In a spring-driven changeover switch, each of two contact banks has a short shaft that links cam, spring and contacts. 200 a year.

Parts on the shaft, in mm from its cam end:
- crank, 0 to 15, pressed on
- bronze journal, 15 to 25.1
- spacing sleeve, to 77.5
- snap cam, to 88.5
- spacer, to 95.5
- stop arm, to 103.5
- bronze journal, to 113.6
- drive dog, to 118.6, pressed on

Crank, snap cam, stop arm and dog must keep their angles to each other. The journals turn in 24 mm holes, so the shaft has to pass inside them with some bronze to spare. The spring throws the contacts with up to 58 N m. If the contacts jam, the motor can put about 150 N m on the shaft. It turns 100° to and fro.

Four parts have to hold their angles under shock. A square shaft does that for all of them without keys, splines or pins, and every part on it gets a plain broached square.

The journals limit the size. A 14 mm square with its edges chamfered 0.5 mm measures 19.1 across the corners, which leaves over 2 mm of bronze inside 24.

In a jam the shear stress is 150,000 / (0.208 x 14³) = 263 MPa. Mild steel yields in shear at about 136, so I use 42CrMo4, quenched and tempered, which yields at about 430. The bar must be bought in that state: soft-annealed, it yields at about 240 and would twist.

The bar is sawn to 118.6 mm, exactly the length of the stack, and ground, because crank and dog are pressed on while the rest slides. No shoulders or grooves are needed, since the parts locate each other along it. The end chamfers lead them on. Blackening is enough in greased surroundings.

The model, in build123d:

```python
"""Rotor shaft."""

from build123d import *

PLAY = 0.2
LEAD_IN = 0.5
LEFT, RIGHT, FRONT, BACK, DOWN, UP = (Vector(v) for v in ((-1, 0, 0), (1, 0, 0), (0, -1, 0), (0, 1, 0), (0, 0, -1), (0, 0, 1)))
POLES_LEFT = -137
PLATE_T = 6
HAND_X = -177
MITRE_BACK = 48
SHAFT = 14
BUSH_L = 6.5
FLANGE_T = 3.6
A_FACE = POLES_LEFT - PLATE_T
B_FACE = HAND_X - MITRE_BACK - FLANGE_T - 2 * PLAY
CRANK_T = 15
DOG_T = 5
CRANK_X = B_FACE + PLAY - BUSH_L
DOG_X = A_FACE - PLAY + BUSH_L


def pad(sketch, span, plane=Plane.XY, mode=Mode.ADD, taper=0):
    """Extrudes a sketch, laid on the plane, from the first height above it to the second."""
    body = extrude(sketch, abs(span[1] - span[0]), dir=UP, taper=taper, mode=Mode.PRIVATE)
    add(plane.offset(span[0]) * (body if span[1] > span[0] else body.mirror()), mode=mode)


def rectangles(points, size, radius=0):
    with BuildSketch() as s, Locations(*points):
        RectangleRounded(*size[:2], radius) if radius else Rectangle(*size[:2])
    return s.sketch


ORIGIN = [(0, 0)]


def square_shaft(length):
    pad(rectangles(ORIGIN, (SHAFT, SHAFT)), (0, length))
    chamfer(edges(), LEAD_IN)


with BuildPart() as p:
    square_shaft(DOG_X + DOG_T - CRANK_X + CRANK_T)

result = p.part
```
